- The rear legs and crossbar of a folding high chair; it leans 24° in use and swings 45° to fold.
- Datum: the chair's middle and the crossbar's centreline.
- Two hub spigots enter the upper ends by 65 mm. Each is 41.8 mm front to rear and lies between 241.1 and 258.4 mm from the middle. Their shoulders are 680 mm up.
- A 4.8 mm blind rivet enters each leg from the chair's inside, 30 mm below the shoulder. It grips 4 to 6 mm, of which 3.2 is spigot.
- Castor brackets grip 45 mm front to rear. Their 5 mm rivets pass through at 188.7 across, 0.9 up and 231.0 across, 22.9 up, on both sides.
- Each castor carries 86 N, about 295 mm behind the leg's upper end; roughly three times that in drops.
- Indoors, wiped daily. 40,000 a year.

One bent tube makes both legs and the crossbar, with no joint at the corners where the castors push. The section is 25 × 45 mm with a 1.5 mm wall, and its long side runs front to rear, the way the castor load bends it. At the hub end, 86 N × 295 mm = 25 N·m on a section modulus of about 1,970 mm³ gives 13 MPa, so drops leave ample margin.

The material is 6063-T6 aluminium, bent soft over a mandrel and then aged. Both corners have a 75 mm centreline radius, three tube widths, so one tool bends both. The bracket rivets lie on these bends, 9° and 46° round them.

All holes are drilled in a jig after bending, because holes made earlier would distort and shift. The hub rivets' holes go through the inner walls only, which leaves the outside plain. Powder coat finishes it.

The model, in CadQuery:

```python
"""Rear frame."""

from math import cos, radians, sin
import cadquery as cq

BLIND_HOLE = 5
REAR_REACH = 795
NECK = 115
REAR_X, REAR_WIDTH, REAR_DEPTH, REAR_CORNER, REAR_WALL, REAR_BEND = 252, 25, 45, 8, 1.5, 75
REAR_RIVET = 30
BRACKET_RIVETS = (9, 46)
BRACKET_HOLE = 5.2
REAR_LENGTH = REAR_REACH - NECK
BRACKET_HOLES = [(REAR_X - REAR_BEND * (1 - sin(radians(a))), REAR_BEND * (1 - cos(radians(a)))) for a in BRACKET_RIVETS]

path = (
    cq.Workplane("XY")
    .moveTo(-REAR_X, REAR_LENGTH)
    .lineTo(-REAR_X, REAR_BEND)
    .tangentArcPoint((-REAR_X + REAR_BEND, 0), relative=False)
    .lineTo(REAR_X - REAR_BEND, 0)
    .tangentArcPoint((REAR_X, REAR_BEND), relative=False)
    .lineTo(REAR_X, REAR_LENGTH)
    .wire()
)

bore = (
    cq.Sketch()
    .rect(REAR_WIDTH - 2 * REAR_WALL, REAR_DEPTH - 2 * REAR_WALL)
    .vertices()
    .fillet(REAR_CORNER - REAR_WALL)
    .reset()
)
profile = (
    cq.Sketch()
    .rect(REAR_WIDTH, REAR_DEPTH)
    .vertices()
    .fillet(REAR_CORNER)
    .reset()
    .face(bore, mode="s")
)

frame = cq.Workplane("XZ", origin=(-REAR_X, REAR_LENGTH, 0)).placeSketch(profile).sweep(path)

bracket_holes = (
    cq.Workplane("XY")
    .pushPoints([(s * x, y) for x, y in BRACKET_HOLES for s in (-1, 1)])
    .circle(BRACKET_HOLE / 2)
    .extrude(REAR_DEPTH, both=True)
)
frame = frame.cut(bracket_holes)

# through the inner walls only
rivet_holes = (
    cq.Workplane("YZ", origin=(0, REAR_LENGTH - REAR_RIVET, 0))
    .circle(BLIND_HOLE / 2)
    .extrude(REAR_X, both=True)
)
frame = frame.cut(rivet_holes)

result = frame
```
